Design the upright between a guide arm and its roller head.

The arm ends in a vertical face 21 mm high and 7.8 mm thick. Two M4 threads, 7 mm deep, lie on its middle line, 5.5 mm above and below the centre, which is your zero. The roller head has a flat leg, 25 mm wide and 6 mm thick, with a vertical slot for an M6 screw. It is clamped at a height of 39 mm on the side away from the arm, and must slide up and down by 17 mm over your outer face without catching.

The roller leans on a steel plate. It pushes back toward the arm, and may be dragged sideways with 50 N, 45 mm out from the arm's end. The place is open to spatter. Yearly need: 400 pieces.

The roller's push goes straight through the leg into the post, so a flat bar standing across the arm's end is enough. I mill it from S235 and blacken it.

It is 18 mm wide and runs from the arm's lower edge to 46 mm above centre, so the leg bears over most of its height. Thickness is 12 mm. The M4 heads sink 5.5 mm, safely below the sliding face, and M4 × 12 screws still reach 5.5 mm into the arm. The head's screw gets a tapped M6 hole through the full thickness at 39 mm, so no nut is needed behind.

A 50 N drag at 45 mm is 2.3 N m. Over the 3.9 mm from screw line to arm edge it pulls each M4 with about 290 N, which is little for that size. The top corners are rounded to 5 mm.

CAD program (FreeCAD, mm):

```python
"""Guide post, drawn lying flat: y is the height above the arm's centre, and z runs from the arm's end face out to the roller head. UP and DOWN are along z."""

import FreeCAD as App
import Part
from FreeCAD import Vector

UP = Vector(0, 0, 1)
DOWN = Vector(0, 0, -1)
SIDES = (-1, 1)
CLEAR = {3: 3.4, 4: 4.5, 5: 5.5, 6: 6.6, 8: 9}
CBORE = {3: 6, 4: 8, 5: 9.5, 6: 11}
ARM_H = 21
POST_T = 12
POST_W = 18
POST_TOP = 46
POST_SCREW_Z = 39
POST_BOLT = 5.5


def upright_edges(shape, y):
    """The edges along z at height y."""
    return [e for e in shape.Edges if e.BoundBox.ZLength > POST_T / 2 and abs(e.CenterOfMass.y - y) < 0.01]


def rod(points, way, d, length):
    return [Part.makeCylinder(d / 2, length, p, way) for p in points]


def drilled(points, way, d, depth):
    return rod(points, way, d, depth)


def tapped(points, way, d, depth):
    return rod(points, way, d, depth)


def sunk(points, way, d, depth):
    """A flat-bottomed recess for a head or a flange."""
    return rod(points, way, d, depth)


def counterbored(points, way, screw, depth, head):
    return drilled(points, way, CLEAR[screw], depth) + sunk(points, way, CBORE[screw], head)


corners = [
    Vector(-POST_W / 2, -ARM_H / 2, 0),
    Vector(POST_W / 2, -ARM_H / 2, 0),
    Vector(POST_W / 2, POST_TOP, 0),
    Vector(-POST_W / 2, POST_TOP, 0),
]
part = Part.Face(Part.makePolygon(corners + corners[:1])).extrude(UP * POST_T)
part = part.makeFillet(1, upright_edges(part, -ARM_H / 2))
part = part.makeFillet(5, upright_edges(part, POST_TOP))

holes = counterbored([Vector(0, s * POST_BOLT, POST_T) for s in SIDES], DOWN, 4, POST_T, 5.5)
holes += tapped([Vector(0, POST_SCREW_Z, POST_T)], DOWN, 6, POST_T)
for hole in holes:
    part = part.cut(hole)

result = part
Part.show(result)
```
